A 150 N tug on the cable of a portable car charger has to be stopped inside the connector's grip, by a part that presses the 12.5 mm sheath onto a fixed cradle. The datum is the point midway between two bosses, 1.2 mm below their tops: the bosses, 7.2 mm across and bored for 3.5 mm screws, stand upright 10.8 mm to either side, and the cable's axis passes 2.7 mm under the datum, measured square to that axis, sloping 42° down toward the cable's exit. The cradle bites 1 mm into the sheath from below, and the same bite is needed from above to keep the cable in line with its exit; the shell leaves 33 mm across, insulated live cores run close by, and 20,000 a year are to be made.

The cable runs at 42° to the bosses, so the bar stands square on the bosses and only its groove is slanted. The groove has the sheath's own radius of 6.25 mm, set 1 mm deep into it, and holds it over about 12 mm of length. Its axis stays below the bar's underside, so the groove opens downward and leaves the mould without a slide.

If the bar took the whole tug, 150 x sin 42° = 100 N would press it onto the bosses and 150 x cos 42° = 111 N would push it sideways. Two round seats, 1.2 mm deep, drop over the bosses and take the sideways part. The squeeze adds to it, since it acts square to the slanted cable: at a friction of 0.5 the bar must press with 150 / 0.5 = 300 N to hold the tug, and 300 x sin 42° = 201 N of that pushes the same way. The seats bear (111 + 201) / (2 x 7.2 x 1.2) = 18 MPa, which is little for glass-filled nylon. The screws then only have to hold the upright part of the squeeze.

The ears are 4 mm thick, and a hood up to 3 mm thick follows the cable between them. The bar measures 32 x 11 mm. Injection-moulded PA6 with 30 % glass creeps little under a lasting squeeze, and it is flame-retardant because of the cores.

The part in CadQuery (millimetres):

```python
"""Clamp bar."""

from math import radians, tan
import cadquery as cq

DRAFT = 0.6
CABLE_D = 12.5
WALL = 3
SADDLE_HOLE = 3.8
BITE = 1  # of cradle and bar alike, so that the cable stays in line with its exit
BEND = 42
BAR_UP = 2.7
BAR = (11, 32, 4)
BAR_HOOD = 9.6
BAR_HOLES = [(0, -10.8), (0, 10.8)]
BAR_BOSS = 7.2
BAR_SEAT = 1.2


def round_cable(radius, up):
    """A cylinder along the grip as it passes under the clamp bar, set off the cable's axis by up."""
    return (
        cq.Workplane("YZ", origin=(0, 0, up - BAR_UP))
        .cylinder(50, radius)
        .rotate((0, 0, 0), (0, 1, 0), BEND)
    )


ears = cq.Workplane("XY").box(2 * BAR[0], 2 * BAR[1], BAR[2], centered=(True, True, False))
seats = (
    cq.Workplane("XY")
    .pushPoints(BAR_HOLES)
    .circle((BAR_BOSS + 0.3) / 2 + BAR_SEAT * tan(radians(DRAFT)))
    .extrude(BAR_SEAT, taper=DRAFT)
)
holes = cq.Workplane("XY").pushPoints(BAR_HOLES).circle(SADDLE_HOLE / 2).extrude(BAR_HOOD)

bar = (
    cq.Workplane("XY")
    .slot2D(BAR[1], BAR[0], 90)
    .extrude(BAR_HOOD, taper=4)
    .intersect(round_cable(CABLE_D / 2 + WALL, -BITE).union(ears))  # hood and ears
    .cut(round_cable(CABLE_D / 2, -BITE))
    .cut(seats)  # seats on the bosses take the side load
    .cut(holes)
)

result = bar
```
